Disinfectant let out of the mist basin, or spilt on the robot's deck, has to pass down through the electronics bay without wetting it. All positions are from the floor and the robot's centre, y to the rear. The liquid arrives at a 22 mm hole in the 1.2 mm steel deck at x -115, y 40, whose underside is 368.8 mm up. It leaves through a 30 mm hole in the chassis plate, 100 to 108 mm up, at x -115, y 145. Between them a spring bridge rises to 200 mm as far back as y 98, and its foot reaches y 127. Below the plate a castor's 75 mm high wheel swings past. A 25 mm hose must fit the lower end. We build 200 a year.

The two holes are 105 mm apart lengthways, so an upright pipe is out, and a straight one on the slant would run into the spring bridge's upper corner. A single tube bent twice has only one joint inside the bay that could leak onto the electronics: the weld between its top end and the deck's underside, which must run all the way round and be watertight.

I use 304 stainless tube, 25 x 1.5 mm. Its outside takes the hose, and its 22 mm bore matches the deck hole, so there is no ledge to hold liquid. It drops 70 mm, steps back at 45 degrees and drops again. The slope drains fully and passes about 20 mm clear of the spring bridge's rounded upper corner. Both bends have a 50 mm radius, twice the diameter, and keep about 107 mm of straight tube between them.

The end is 80 mm above the floor: 20 mm below the plate, for the hose to grip, and still 5 mm above the castor's wheel.

CAD program (FreeCAD, mm):

```python
"""Deck drain. Takes what is let out of the basin, or spilt on the deck, down through the base.

The origin is the middle of the tube's top end, on the deck's underside: x -115, y 40 and 368.8 above the floor. y points to the rear and z up."""

import math

import FreeCAD as App
import Part
from FreeCAD import Vector

SKIN = 1.2
HOOD_TOP = 370
DECK_DRAIN_D, DECK_DRAIN_WALL, DECK_DRAIN_R, DECK_DRAIN_END = 25, 1.5, 50, 80
DECK_DRAIN_NECK = 70
DECK_DRAIN_JOG = 105

neck, jog, length = DECK_DRAIN_NECK, DECK_DRAIN_JOG, HOOD_TOP - SKIN - DECK_DRAIN_END

# Both bends turn by 45 degrees
half = math.radians(22.5)
tangent = DECK_DRAIN_R * math.tan(half)
slant = tangent * math.sqrt(0.5)
to_mid = Vector(0, DECK_DRAIN_R * math.cos(half), DECK_DRAIN_R * math.sin(half))

top = Vector(0, 0, 0)
upper_start = Vector(0, 0, -neck + tangent)
upper_mid = Vector(0, DECK_DRAIN_R, -neck + tangent) - to_mid
upper_end = Vector(0, slant, -neck - slant)
lower_start = Vector(0, jog - slant, -neck - jog + slant)
lower_mid = Vector(0, jog - DECK_DRAIN_R, -neck - jog - tangent) + to_mid
lower_end = Vector(0, jog, -neck - jog - tangent)
bottom = Vector(0, jog, -length)

path = Part.Wire([
    Part.LineSegment(top, upper_start).toShape(),
    Part.Arc(upper_start, upper_mid, upper_end).toShape(),
    Part.LineSegment(upper_end, lower_start).toShape(),
    Part.Arc(lower_start, lower_mid, lower_end).toShape(),
    Part.LineSegment(lower_end, bottom).toShape(),
])


def sweep(radius):
    profile = Part.Wire([Part.makeCircle(radius)])
    return path.makePipeShell([profile], True, False)


drain = sweep(DECK_DRAIN_D / 2).cut(sweep(DECK_DRAIN_D / 2 - DECK_DRAIN_WALL))

result = drain
Part.show(result)
```
